A 150 mm drive wheel needs its hub. Measure from the shoulder of the gearbox's output shaft, outwards.

The shaft is 25 mm in diameter and 29.5 mm long, with an 8 mm key 27 mm long and an M8 thread in its end. The shoulder is 32 mm across. The bought tyre sits on a steel band, 50 mm wide with a 125.8 mm bore, and is pressed on from the gearbox side before the hub goes on the shaft. Its middle must lie 25 mm from the shoulder, on the steering axis, so that steering doesn't push the truck about.

The wheel carries 2 kN and passes 43 N m, 120 N m at peak, in both directions. It also sees side force when the truck turns. Indoor floors, some damp from cleaning. 400 a year.

Everything here is round except the keyway, so the hub is turned from a sawn S355 blank and broached, then zinc plated with its seats masked.

The rim is 126 mm in diameter, which gives the tyre's band 0.2 mm of interference. It runs from the shoulder to 50 mm, so the tyre's middle falls at 25 mm. A 131 mm collar beyond it stops the tyre during pressing and backs it against side force one way; the press fit holds it the other way.

The bore is 30 mm long, 0.5 mm longer than the shaft, so an end washer clamps the hub and not the shaft. A 102 mm recess sinks washer and screw inside the wheel and leaves a 12 mm rim.

At peak the key presses with 120 / 0.0125 = 9.6 kN on 27 × 3 mm, or 119 MPa, which S355 takes.

The model, in CadQuery:

```python
"""Wheel hub."""

import cadquery as cq

WHEEL_W = 50
HUB_D = 126
WHEEL_SHAFT = 25


def half_section(profile):
    """(radius, z) round a turned profile that is given as (diameter, z) or (diameter, z, chamfer)."""
    points, out = [cq.Vector(c[0] / 2, c[1]) for c in profile], []
    for k, (p, c) in enumerate(zip(points, profile)):
        near = [p] if len(c) == 2 else [p + (points[n] - p).normalized() * c[2] for n in (k - 1, (k + 1) % len(points))]
        out += [(q.x, q.y) for q in near]
    return out


KEYS = {14: (5, 9.3), 16: (5, 10.3), 19: (6, 12.3), 25: (8, 15.8)}  # DIN 6885: shaft, key width, and the keyway's floor from the axis

HUB_SEAT = 30
HUB = [(WHEEL_SHAFT, 0, 0.8), (HUB_D, 0, 1), (HUB_D, WHEEL_W), (HUB_D + 5, WHEEL_W), (HUB_D + 5, WHEEL_W + 3, 0.5), (102, WHEEL_W + 3, 1), (102, HUB_SEAT), (WHEEL_SHAFT, HUB_SEAT, 0.8)]

key_width, key_floor = KEYS[WHEEL_SHAFT]
keyway = cq.Workplane("XY").box(key_floor, key_width, HUB_SEAT, centered=(False, True, False))

result = (
    cq.Workplane("XZ")
    .polyline(half_section(HUB))
    .close()
    .revolve(360, (0, 0, 0), (0, 1, 0))
    .cut(keyway)
)
```
